To turn a loaded table, a pinion on an upright shaft drives teeth inside the table's rim. One per table, 300 a year. All heights start at the shaft's shoulder.

- Shaft: 20 across, ending at 28.5, with two opposite keys 6 x 6 x 25 and an M6 thread in its end. A washer 28 across and 5 thick clamps the pinion.
- Rim: module 5, 20°, 108 inner teeth, from 24.5 to 37. Centre distance 225.
- Another gear turns below: its top is at 23, and it comes within 27.5 of the shaft's axis.
- The table's underside is at 37 and may sag, so keep 3 free.
- Torque: 55 N m, peaks of 100, both ways.
- Greased, 60 rpm.

Inside a rim of 270 pitch radius, a centre distance of 225 leaves 45 for the pinion: 18 teeth of module 5. They must lie between the lower gear and the sagging table, so they run from 24.5 to 34. That is 1.5 above the one and 3 below the other.

This face of 9.5 is short, yet the coarse module makes up for it. The peak of 100 N m gives 2.2 kN, or about 2,200 / (9.5 × 5 × 0.31) = 150 MPa at the root. The teeth are hobbed in 16MnCr5 and case-hardened against wear.

Below the teeth, a 40 hub reaches down to the shoulder and passes the other gear with 7.5 to spare. The clamping face lies at 29, inside a pocket 32 across and 5 deep, so washer and screw end level with the teeth and take none of the table's clearance. Two keyways match the shaft.

The part in FreeCAD (millimetres):

```python
"""Turn pinion."""

import math
import FreeCAD as App
import Part
from FreeCAD import Vector

LEAD_IN = 0.5
KEY_W = 6
KEY_IN_HUB = {6: 2.8, 8: 3.3}
SEAT_D = 20
SEAT_Z = 263
HUB_L = 29
KEYWAY_ANGLES = (0, 180)
PINION_HUB_D, PINION_EDGE = 40, 1  # the edge is the lead-in of hub and teeth
PRESSURE_ANGLE, ROOT_BLEND = 20, 0.5  # the pinions' root radius, in modules
TURN_M = 5
TURN_PINION_TEETH = 18
TURN_BACKLASH = 0.2
TURN_TEETH_Z, TURN_PINION_T, TURN_POCKET_D = 287.5, 9.5, 32


def polar(r, degrees, z=0):
    return Vector(r * math.cos(math.radians(degrees)), r * math.sin(math.radians(degrees)), z)


def chamfered(rows):
    """Rows (diameter, z) or (diameter, z, chamfer) of a closed section, as points (radius, 0, z)."""
    corners, points = [Vector(row[0] / 2, 0, row[1]) for row in rows], []
    for k, row in enumerate(rows):
        if len(row) > 2:
            points += [corners[k] + (corners[(k + step) % len(rows)] - corners[k]).normalize() * row[2] for step in (-1, 1)]
        else:
            points.append(corners[k])
    return points


def half_section(rows):
    """The half section of a turned piece, to revolve about z."""
    points = chamfered(rows)
    return Part.Face(Part.makePolygon(points + [points[0]]))


def involute_half_angle(module, teeth, r, thicker):
    """Half of the angle that an outer tooth fills at radius r, in degrees."""
    pitch_r, alpha = module * teeth / 2, math.radians(PRESSURE_ANGLE)
    at_r = math.acos(min(1, pitch_r * math.cos(alpha) / r))
    return math.degrees((math.pi * module / 2 + thicker) / (2 * pitch_r) + math.tan(alpha) - alpha - math.tan(at_r) + at_r)


def spur_outline(module, teeth, backlash, z, start=0):
    """The outline of a spur gear at height z, with a tooth at the angle start. Each flank is one arc on a gear with many teeth, two on one with few."""
    pitch_r = module * teeth / 2
    tip, root = pitch_r + module, pitch_r - 1.25 * module
    foot = max(root, pitch_r * math.cos(math.radians(PRESSURE_ANGLE)))
    steps = 2 if foot == root else 4
    radii = [foot + (tip - foot) * (k / steps) ** (steps / 4 + 0.5) for k in range(steps + 1)]
    flank = [(r, involute_half_angle(module, teeth, r, -backlash)) for r in radii]
    blend = ROOT_BLEND * module if foot > root else 0
    blend_top, root_from = math.sqrt(root * (root + 2 * blend)), flank[0][1] + math.degrees(math.asin(blend / (root + blend)))
    pitch, edges = 360 / teeth, []
    for k in range(teeth):
        at = start + k * pitch
        for side in (-1, 1):
            points = [polar(r, at + side * half, z) for r, half in flank]
            runs = [points[i : i + 3] for i in range(0, steps, 2)]
            if blend:
                under = polar(blend_top, at + side * flank[0][1], z)
                low = polar(root, at + side * root_from, z)
                centre = polar(root + blend, at + side * root_from, z)
                middle = centre + (under + low - centre * 2).normalize() * blend
                runs = [[low, middle, under], [under, points[0]]] + runs
            if side == 1:  # from the tip down to the root
                edges.append(Part.Arc(*(polar(tip, at + a * flank[-1][1], z) for a in (-1, 0, 1))).toShape())
                runs = [run[::-1] for run in reversed(runs)]
            edges += [(Part.Arc(*run) if len(run) == 3 else Part.LineSegment(*run)).toShape() for run in runs]
        edges.append(Part.Arc(*(polar(root, at + a, z) for a in (root_from, pitch / 2, pitch - root_from))).toShape())
    return Part.Face(Part.Wire(edges))


def hub_keyway(z, length, d=SEAT_D, wide=KEY_W, angles=(0,)):
    way = Part.makeBox(d / 2 + KEY_IN_HUB[wide], wide, length, Vector(0, -wide / 2, z))
    return [way.rotated(Vector(0, 0, 0), Vector(0, 0, 1), angle) for angle in angles]


def pinion_blank(module, teeth, z, thick):
    """A pinion's outside, from its hub's foot to the top of its teeth, which start at the height z."""
    tip = module * (teeth + 2)
    return [(PINION_HUB_D, 0, PINION_EDGE), (PINION_HUB_D, z), (tip, z, PINION_EDGE), (tip, z + thick)]


TURN_TEETH_UP = TURN_TEETH_Z - SEAT_Z
TURN_BLANK = [*pinion_blank(TURN_M, TURN_PINION_TEETH, TURN_TEETH_UP, TURN_PINION_T), (TURN_POCKET_D, TURN_TEETH_UP + TURN_PINION_T), (TURN_POCKET_D, HUB_L), (SEAT_D, HUB_L), (SEAT_D, 0, LEAD_IN)]
blank = TURN_BLANK
module = TURN_M
teeth = TURN_PINION_TEETH
backlash = TURN_BACKLASH

pinion = half_section(blank).revolve(Vector(0, 0, 0), Vector(0, 0, 1), 360)
# the seam of the turned faces goes to a tooth gap, where the keyway also takes it from the bore
pinion = pinion.rotated(Vector(0, 0, 0), Vector(0, 0, 1), 180 / teeth)
pinion = pinion.common(spur_outline(module, teeth, backlash, 0).extrude(Vector(0, 0, 2 * HUB_L)))
for way in hub_keyway(0, HUB_L, angles=KEYWAY_ANGLES):
    pinion = pinion.cut(way)

result = pinion
Part.show(result)
```
